A small servo motor drives a robot's wrist by a toothed belt, and this part mounts the motor so that the belt can be tightened. Origin is the motor's axis; the driven pulley lies at x −138 mm.

The motor has a 30 mm pilot and two M4 screws on a 46 circle, at 45 and 225°. Its 40 mm square body, 54 mm across the flange's corners, hangs through an opening of 45 x 43 in a cast seat, which runs from x −22 to 23 and has corners of 8 mm radius. Round the opening the seat has M3 threads at (−17, ±32) and (1, ±32). A wall of radius 43, centred at x −16, closes the recess at its rear.

The motor must shift 2 mm each way along x. It weighs 0.6 kg, and its 0.96 N m peak on a 9.55 mm pulley radius pulls the belt with 100 N. 300 a year.

Everything lies in one plane, so a flat plate does the job. Laser cutting gives outline, pilot hole and slots in one go, without a tool; only the two M4 threads are drilled and tapped.

The plate is 5 mm thick, which gives M4 seven turns of thread. It is 50 mm long and 84 high, so it bridges the 43 mm opening and reaches the threads above and below. Its rear edge follows the recess at 42 mm radius, and at full travel it just comes up to the wall.

Four slots, 3.6 mm wide, let two M3 screws and the M3 studs of two cover spacers pass while the plate moves 2 mm each way. The motor needs more room for this than an opening with corners of 8 mm radius gives: the corners of its flange would meet them after 0.5 mm toward the driven pulley, and after 1.5 mm away from it. So the seat's designer is asked to give the opening corners of 3 mm radius and to bring its front edge forward to x −23; the motor then has 1 mm to spare at both ends of its travel. The belt goes on slack, the plate is drawn back, and the screws hold it. The pilot hole is 0.3 mm over size, because the belt takes up any small offset.

The part in build123d (millimetres):

```python
"""Axis 5 plate."""

import math
from build123d import *

PLATE_T = 5
SLOT_TRAVEL = 2
WRIST_LOBE = 122
WRIST_PCD, WRIST_SCREW_ANGLE = 74, math.radians(105)  # where the cover's two front screws stand; they don't pass this plate
WRIST_COVER = dict(r=(47, 47), length=WRIST_LOBE, high=11, skirt=3, inset=10, eye=0, screw=3,
                   screws=[(WRIST_PCD / 2 * math.cos(angle), WRIST_PCD / 2 * math.sin(angle)) for angle in (WRIST_SCREW_ANGLE, -WRIST_SCREW_ANGLE)] + [(139, 32), (139, -32)])
WRIST_BELT = 138
WRIST_PLATE_R, WRIST_PLATE_SCREWS = 42, [(121, 32), (121, -32)]
MOTOR_40 = dict(side=40, across=54, length=101, flange=5, pilot=30, pcd=46, screw=4, holes=2, shaft=8, out=25, key=3, brake=28, encoder=18, end_screw=3, sockets=(13, 10))


def polar(r, angle, x=0, y=0):
    return x + r * math.cos(math.radians(angle)), y + r * math.sin(math.radians(angle))


def bolt_circle(pcd, count, first=0):
    return [polar(pcd / 2, first + 360 * k / count) for k in range(count)]


def turned_to(points, angle, x=0, y=0):
    """Points of a plane, turned by angle and laid at x, y."""
    return [polar(v, angle + 90, *polar(u, angle, x, y)) for u, v in points]


def disc(r, x=0, y=0):
    return Face(Wire.make_circle(r, Plane((x, y, 0))))


def oval(r0, r1, length, angle=0, x=0, y=0):
    """Two circles and their tangents; the second lies length away, at angle."""
    flank = math.degrees(math.acos((r0 - r1) / length))
    with BuildSketch() as sketch:
        with BuildLine():
            first = ThreePointArc(polar(r0, flank), (-r0, 0), polar(r0, -flank))
            second = ThreePointArc(polar(r1, -flank, length), (length + r1, 0), polar(r1, flank, length))
            Line(first @ 1, second @ 0)
            Line(second @ 1, first @ 0)
        make_face()
    return Pos(x, y) * Rot(0, 0, angle) * sketch.face()


def rod(d, z0, z1, on=Plane.XY, mode=Mode.ADD):
    extrude(on.offset(z0) * disc(d / 2), z1 - z0, dir=on.z_dir, mode=mode)


def upright(face, z0, z1, mode=Mode.ADD, taper=0):
    extrude(Plane.XY.offset(z0) * face, z1 - z0, dir=(0, 0, 1), taper=taper, mode=mode)


def motor_holes(motor):
    return bolt_circle(motor["pcd"], motor["holes"], 45)


def plate(face, thick, holes=(), taps=(), slots=()):
    """A flat piece on z = 0. holes: (x, y, d); taps: (x, y, thread); slots: (x, y, screw, angle)."""
    with BuildPart() as part:
        upright(face, 0, thick)
        for x, y, d in (*holes, *taps):
            rod(d, 0, thick, Plane((x, y, 0)), Mode.SUBTRACT)
        for x, y, m, angle in slots:
            r = 0.6 * m  # ISO 273, coarse
            upright(oval(r, r, 2 * SLOT_TRAVEL, angle, *polar(-SLOT_TRAVEL, angle, x, y)), 0, thick, Mode.SUBTRACT)
    return part.part


def sized(points, d):
    return [(x, y, d) for x, y in points]


def motor_plate(face, motor, screws, m):
    """A motor's plate, with the motor's axis at its origin; it slides along x to tighten the belt."""
    return plate(face, PLATE_T, [(0, 0, motor["pilot"] + 0.3)], sized(motor_holes(motor), motor["screw"]), [(x, y, m, 0) for x, y in screws])


def cut_disc(r, x, flat):
    """A disc about x, cut off square at flat."""
    y = math.sqrt(r * r - (x - flat) ** 2)
    with BuildSketch() as sketch:
        with BuildLine():
            ThreePointArc((flat, -y), (x + r, 0), (flat, y))
            Line((flat, y), (flat, -y))
        make_face()
        fillet(sketch.vertices(), 3)
    return sketch.face()


screws = turned_to(WRIST_PLATE_SCREWS + WRIST_COVER["screws"][2:], 0, -WRIST_BELT)

result = motor_plate(cut_disc(WRIST_PLATE_R, WRIST_LOBE - WRIST_BELT - SLOT_TRAVEL / 2, -25), MOTOR_40, screws, 3)
```
